Inside a robot's forearm a control panel must stand by itself, so that the cover can come off while everything stays wired. You design its right-hand support; a mirrored one stands on the left. x runs forward from the elbow's axis, y is negative to the right, z = 0 is the deck.

Deck: M5 threads at (36.5, -52) and (211, -52). Sliding motor plates take x 46 to 120 and 124 to 198, up to z = 10, and another starts at 229. Two 60 mm square motors stand on the centre line at x = 83 and 161; their cables must get out sideways.
Panel: underside at z = 161 over the elbow, falling 6° forward. M4 fixings for panel and cover lie 20, 88, 110 and 184 mm along it, 28 to 29 mm off centre. A Ø44 nut hangs below it at 28 mm.
A cable clamp's 76 mm channel fits between the supports, with two M4 screws 55 and 67 mm along the panel, 18.5 mm under it.

The conduit tugs at the panel with 50 N. It must also earth the panel. 600 a year.

A bent sheet reaches from deck to panel in one piece: 2 mm DC01, laser cut, bent and zinc plated, which also leads the earth. Its flat, bent the other way, makes the left support.

The web stands at y = -38, clear of the motors and flush with the clamp's channel. Two feet turn outward to the M5 threads, at x 28 to 45 and 202 to 220, in the gaps that the sliding plates leave. Between them the web arches over the plates at z = 19. A large window lets the motors' cables out.

The top flange turns inward under the panel, along its 6° slope, with four holes for M4 clinch nuts, since nobody can hold a nut there. A shallow round notch clears the Ø44 nut.

Panel and channel tie the pair into a frame. A 50 N tug then gives about 50 × 161 / 4 = 2 N m at the feet, 86 MPa over 35 mm of sheet.

CAD program (OpenSCAD, mm):

```openscad
// Right stand. x and y are the brief's; the deck lies at z = 323.

$fn = 96;
eps = 0.01;

SHEET = 2;  // panels and stands
BEND_R = 2;
M4_CLEARANCE = 4.5;
M5_CLEARANCE = 5.5;
CLINCH_HOLE = 5.4;
DECK = 323;
RAIL_Y = 52;
ROOF_Z = 496;
ROOF_TILT = 6;
PANEL_LOW = -12;
PANEL_SCREWS = [[20, 29], [110, 28]];
COVER_SCREWS = [[88, 28], [184, 28]];
STAND_NUTS = concat(PANEL_SCREWS, COVER_SCREWS);
SWIVEL_X = 28;
LEG_Y = 38;
LEG_TOE = 58;
LEG_FLANGE = 21;
LEG_SPAN = [10, 200];
LEG_FEET = [[28, 45], [202, 220]];
LEG_ARCH = 342;
LEG_NOTCH = 45.5;
LEG_WINDOW = [[58, 360], [198, 360], [188, 439], [58, 451]];  // the wrist motors' cables swing out through it
// the cable clamp; x from the axis of the panel's Ø44 nut
CLAMP_LOW = -38;
CLAMP_HIGH = 15;
CLAMP_SIDES = [27, 39];
LEG_SCREWS = [for (foot = LEG_FEET) [(foot[0] + foot[1]) / 2, RAIL_Y]];

function unit(v) = v / norm(v);

// The points of an arc of radius r that rounds corner p between its neighbours a and b.
function corner_arc(a, p, b, r, steps = 24) =
    let (
        u = unit(a - p),
        v = unit(b - p),
        half = acos(u * v) / 2,
        centre = p + unit(u + v) * r / sin(half),
        start = p + u * r / tan(half) - centre,
        from = atan2(start[1], start[0]),
        sweep = (cross(v, u) > 0 ? 1 : -1) * (180 - 2 * half)
    )
    [for (i = [0 : steps])
        let (t = from + sweep * i / steps)
        centre + r * [cos(t), sin(t)]];

// A point given on the panel, as [x, z] in the outer arm's coordinates.
function on_panel(x, z) = [
    x * cos(ROOF_TILT) + z * sin(ROOF_TILT),
    ROOF_Z - x * sin(ROOF_TILT) + z * cos(ROOF_TILT)
];

// Places children in the panel's frame.
module panel() {
    translate([0, 0, ROOF_Z]) rotate([0, ROOF_TILT, 0]) children();
}

// A flat-bottomed hole down from z = 0.
module sink(d, depth) {
    translate([0, 0, -depth - eps]) cylinder(d = d, h = depth + 2 * eps);
}

// A face through [x, y, radius] corners.
module rounded(corners) {
    n = len(corners);
    xy = [for (c = corners) [c[0], c[1]]];
    polygon([for (i = [0 : n - 1])
        each corners[i][2] > 0
            ? corner_arc(xy[(i + n - 1) % n], xy[i], xy[(i + 1) % n], corners[i][2])
            : [xy[i]]]);
}

// The stand's web between its bends, with x along the arm and y up.
module leg_web() {
    a = LEG_FEET[0][0];
    b = LEG_FEET[0][1];
    c = LEG_FEET[1][0];
    d = LEG_FEET[1][1];
    low = DECK + SHEET + BEND_R;
    rear = on_panel(LEG_SPAN[0], PANEL_LOW - SHEET - BEND_R);
    front = on_panel(LEG_SPAN[1], PANEL_LOW - SHEET - BEND_R);
    difference() {
        rounded([
            [a, low, 0], [b, low, 0], [b, LEG_ARCH, 6], [c, LEG_ARCH, 6],
            [c, low, 0], [d, low, 0], [d, LEG_ARCH + 8, 20],
            [front[0], front[1], 0], [rear[0], rear[1], 0], [a, LEG_ARCH + 8, 20]
        ]);
        rounded([for (p = LEG_WINDOW) [p[0], p[1], 10]]);
        for (x = CLAMP_SIDES)
            translate(on_panel(SWIVEL_X + x, CLAMP_LOW + CLAMP_HIGH / 2))
                circle(d = M4_CLEARANCE);
    }
}

// The section of a bend and its flange: the bend's centre is the origin,
// the web comes down to -x, the flange runs along +x.
module bent_flange(reach) {
    intersection() {
        difference() {
            circle(BEND_R + SHEET);
            circle(BEND_R);
        }
        translate([-10, -10]) square(10);
    }
    translate([0, -BEND_R - SHEET]) square([reach, SHEET]);
    // a slight overlap with the web
    translate([-BEND_R - SHEET, -eps / 2]) square([SHEET, eps]);
}

// One of the two bent legs that carry panel, cover and conduit
module left_stand() {
    foot_y = LEG_Y + SHEET + BEND_R;
    top_y = LEG_Y - BEND_R;
    top_z = PANEL_LOW;
    difference() {
        union() {
            translate([0, LEG_Y + SHEET, 0]) rotate([90, 0, 0])
                linear_extrude(SHEET) leg_web();
            for (foot = LEG_FEET)
                translate([foot[0], foot_y, DECK + SHEET + BEND_R]) rotate([90, 0, 90])
                    linear_extrude(foot[1] - foot[0]) bent_flange(LEG_TOE - foot_y);
            panel()
                translate([LEG_SPAN[0], top_y, top_z - SHEET - BEND_R]) rotate([-90, 0, -90])
                    linear_extrude(LEG_SPAN[1] - LEG_SPAN[0]) bent_flange(top_y - LEG_FLANGE);
        }
        for (p = LEG_SCREWS)
            translate([p[0], p[1], DECK + SHEET]) sink(M5_CLEARANCE, SHEET);
        panel() {
            for (p = STAND_NUTS)
                translate([p[0], p[1], top_z]) sink(CLINCH_HOLE, SHEET);
            translate([SWIVEL_X, 0, top_z]) sink(LEG_NOTCH, SHEET);
        }
    }
}

mirror([0, 1, 0]) left_stand();
```
